This is the right-hand upright of a lift truck's moving mast stage, 20 a year. Heights run downward from the underside of the head plate that sits on top.

A carriage with 78 mm rollers, 22 mm wide, runs inside the upright, facing the mast's middle. Its two rollers are 345 mm apart; their centres are at 70 and 415 mm when it is up, and 1,420 mm lower when it is down. Each roller presses fore or aft with up to 10 kN, and the upright carries 3.5 kN m of bending in that direction.

On the outboard side, a stub axle with a 25 mm spigot is welded in at 1,865 mm, 16 mm behind the upright's middle. It carries another 78 mm roller, which must not hang below the end. The head is held by two M10 screws from outboard, 12.5 mm down and 20 mm either side of the middle.

A channel gives the rollers two tracks and a web to fix things to, and it only needs sawing and drilling. The section is 103 × 40 × 12 mm in S355. Between its flanges are 79 mm, so a 78 mm roller has 1 mm of play and touches one track at a time.

For fore-and-aft bending the section modulus is 48 cm³, so 3.5 kN m gives 72 MPa. That leaves S355 a wide margin for the local pressure of the rollers.

The length is 1,915 mm. The stub's roller reaches down to 1,904 mm and the carriage's lower roller to 1,874 mm, so both stay within the rail. The 25 mm seat is reamed through the web with a lead-in from outboard, 50 mm above the lower end. The two head screws get 11 mm clearance holes. All three are made in one jig, so that the roller's seat and the head agree with those of the opposite rail.

CAD program (build123d, mm):

```python
"""Right inner rail.

z = 0 is its lower end and z runs up, so the underside of the head plate is at z = 1915; +x is forward.
INNER_Z and FOOT_ROLLER_Z are heights above the floor with the mast fully raised.
"""

from build123d import *

SIDES = (-1, 1)  # right, left
CLEAR = {3: 3.4, 4: 4.5, 5: 5.5, 6: 6.6, 8: 9, 10: 11, 12: 13.5, 16: 17.5, 20: 22}  # ISO 273 medium
LEAD = 1
HALF = 460
RAIL = (103, 40, 12)  # depth, width and wall of the channel; a rolled mast profile
OUTER_X = -101
INNER_X, INNER_Y, INNER_Z = -85, 220, (1540, 3455)
STUB_SPIGOT = 25
FOOT_ROLLER_Z = 1590
HEAD_PLUG = (20, 25)
HEAD_SCREW_PITCH = 40


def mid(pair):
    return (pair[0] + pair[1]) / 2


def span(pair):
    return pair[1] - pair[0]


def about(centre, size):
    return (centre - size / 2, centre + size / 2)


def facing(point, way, x_dir=None):
    """A place whose z axis points along way."""
    return Location(Plane(point, x_dir=x_dir, z_dir=way))


def block(xs, ys, zs, mode=Mode.ADD):
    with Locations((mid(xs), mid(ys), mid(zs))):
        Box(abs(span(xs)), abs(span(ys)), abs(span(zs)), mode=mode)


def drill(places, diameter, depth):
    """Plain holes, down from each place."""
    with Locations(*[place * Pos(Z=0.5 - depth / 2) for place in places]):
        Cylinder(diameter / 2, depth + 1, mode=Mode.SUBTRACT)


def seat(places, diameter, depth):
    """Reamed or bored holes with a lead-in, down from each place."""
    with Locations(*places):
        CounterSinkHole(diameter / 2, (diameter + LEAD) / 2, depth, 90)


def side_place(s, x, z, y=HALF):
    return facing((x, s * y, z), (0, s, 0), (-s, 0, 0))


HEAD_SCREWS = [side_place(s, INNER_X + k * HEAD_SCREW_PITCH / 2, INNER_Z[1] - HEAD_PLUG[1] / 2, INNER_Y) for s in SIDES for k in SIDES]


def channel(length):
    """A rail along z: the back of its web on y = 0, its flanges toward +y."""
    depth, width, wall = RAIL
    block(about(0, depth), (0, width), (0, length))
    block(about(0, depth - 2 * wall), (wall, width), (0, length), Mode.SUBTRACT)


s = -1

with BuildPart() as rail:
    channel(span(INNER_Z))
    seat([side_place(-1, OUTER_X - INNER_X, FOOT_ROLLER_Z - INNER_Z[0], 0)], STUB_SPIGOT, RAIL[2])
    drill([Pos(-INNER_X, INNER_Y, -INNER_Z[0]) * at for at in HEAD_SCREWS[:2]], CLEAR[10], RAIL[2])
    if s > 0:
        mirror(about=Plane.YZ, mode=Mode.REPLACE)

result = rail.part
```
